- Closes the underside of a drone's motor pod and carries the speed controller inside it.
- Datum: the rotor's axis, with x pointing away from the aircraft's centre.
- The pod's flat rim is a 65 mm circle with a nose 44 mm wide that reaches x = 43. Toward the arm it narrows to 36 mm at x = -50, but from x = -41.3 to -50 the arm's round socket stands below it, by up to 3.5 mm. The room inside ends at x = -36.
- The rim has M3 threads, 8 mm deep, at (37.5, 0) and (-24, ±21.5).
- The controller has a flat metal base, 39 x 32 mm, centred on x = -4.5, with two ears that have M3 threads at (0, ±25). It weighs 48 g and draws 12 A in the hover and up to 55 A for a second. Its heat must get out to the pod's fins.
- Rain and spray mist; any water that gets in must run out.
- 600 are needed a year.

Heat decides the material: the cover is the controller's heat sink, so it is aluminium and not plastic. A flat 2 mm sheet of 6061 lies against the controller's base, with thermal paste between them, and passes the heat to the pod through the rim. Being flat, it is laser-cut with all its holes in one pass and then anodised black.

The outline follows the pod's rim and stops at x = -39.5, 1.8 mm short of the socket's bulge. That overlaps the end of the room by 3.5 mm and closes it.

Five 3.4 mm holes take M3 screws: three into the rim and two into the controller. The controller is therefore fixed to the cover and comes out with it for service. An M3 x 8 screw leaves 6 mm in the rim's 8 mm threads.

Two 2.5 mm holes, at x = 26 and x = -31, drain the room. They lie on either side of the controller's base, so it can't block them.

The part in build123d (millimetres):

```python
"""Pod cover. The speed controller's heat sink, which passes its heat on to the finned base"""

import math
from build123d import *

POD_CORE_R = 32.5
POD_WAIST = -50
POD_WAIST_Y = 18
NOSE_R = 43
NOSE_W = 44
POD_COVER_T = 2
POD_COVER_END = -39.5
POD_COVER_SCREWS = [(37.5, 0), (-24, 21.5), (-24, -21.5)]
ESC_SCREWS = [(0, 25), (0, -25)]
WEEP_D = 2.5
WEEPS = [(26, 0), (-31, 0)]


def polar(r, angle, across=0):
    a = math.radians(angle)
    return r * math.cos(a) - across * math.sin(a), r * math.sin(a) + across * math.cos(a)


def tangent(centre, radius, point, side):
    """Where a line from the point touches the circle."""
    dx, dy = point[0] - centre[0], point[1] - centre[1]
    x, y = polar(radius, math.degrees(math.atan2(dy, dx) + side * math.acos(radius / math.hypot(dx, dy))))
    return centre[0] + x, centre[1] + y


def pod_plan(radius, waist_x, waist_y, nose_inset=None, z=0):
    """A circle with straight flanks to the socket, and the nose."""
    x, y = tangent((0, 0), radius, (waist_x, waist_y), -1)
    with BuildSketch(Plane.XY.offset(z)) as sketch:
        if nose_inset is not None:
            Circle(NOSE_R - nose_inset)
            Rectangle(NOSE_R, NOSE_W - 2 * nose_inset, align=(Align.MIN, Align.CENTER), mode=Mode.INTERSECT)
        Circle(radius)
        Polygon((x, y), (waist_x, waist_y), (waist_x, -waist_y), (x, -y), align=None)
    return sketch.sketch


with BuildPart() as part:
    with BuildSketch():
        add(pod_plan(POD_CORE_R, POD_WAIST, POD_WAIST_Y, 0))
        split(bisect_by=Plane.YZ.offset(POD_COVER_END))
        with Locations(*POD_COVER_SCREWS, *ESC_SCREWS):
            Circle(1.7, mode=Mode.SUBTRACT)
        with Locations(*WEEPS):
            Circle(WEEP_D / 2, mode=Mode.SUBTRACT)
    extrude(amount=POD_COVER_T)

result = part.part
```
